Two pivots of a hand exerciser need a metal thread in a printed PLA ring. The pocket for it is round, 7.2 mm across and 6.5 mm deep, and opens on the pivot's face. A stainless pin screws in there, 5 mm deep, with an M3 thread on its last 4.2 mm, and draws a bearing and a spacer down; the spacer's end, 5.1 mm across, must stand square on a metal face flush with the pocket's mouth. The pin is taken out for service. When a patient twists hard, the bearing pushes sideways with about 90 N, 6.2 mm outside that face. Total: 40 a year.

A heat-set insert could sit askew, and here the face has to align the pivot. So the anchor is a turned plug with its face and thread cut in one chucking, which keeps them square.

It fills the pocket: 7 mm in diameter and 6.5 mm long, with 0.1 mm all round for glue. A groove 1.1 mm wide and 0.4 mm deep, 3 mm below the face, lets the hardened glue key into it. The M3 thread runs right through.

The side load tips the plug with 90 × (6.2 + 3.25) = 850 N mm about its middle. Over this diameter and length the plastic sees a peak of about 19 MPa, which PLA takes.

Phosphor bronze does not rust, and unlike stainless steel it does not gall on a stainless pin that is unscrewed for service.

The part in build123d (millimetres):

```python
"""Pin anchor. Carries the pin on the two pivots that have no electromagnet to screw into."""

from build123d import *

PIN_THREAD = 3
ANCHOR_D, ANCHOR_L, ANCHOR_GROOVE = 7, 6.5, (6.2, 1.1, -3)  # glue groove: diameter, width, upper flank


def turned(profile):
    """A round piece from its outline of (radius, z) corners."""
    with BuildPart() as piece:
        with BuildSketch(Plane.XZ):
            Polygon(*profile, align=None)
        revolve(axis=Axis.Z)
    return piece.part


def grooved(radius, groove):
    d, width, top = groove
    return [(radius, top - width), (d / 2, top - width), (d / 2, top), (radius, top)]


r = ANCHOR_D / 2

result = turned([(PIN_THREAD / 2, -ANCHOR_L), (r, -ANCHOR_L), *grooved(r, ANCHOR_GROOVE), (r, 0), (PIN_THREAD / 2, 0)])
```
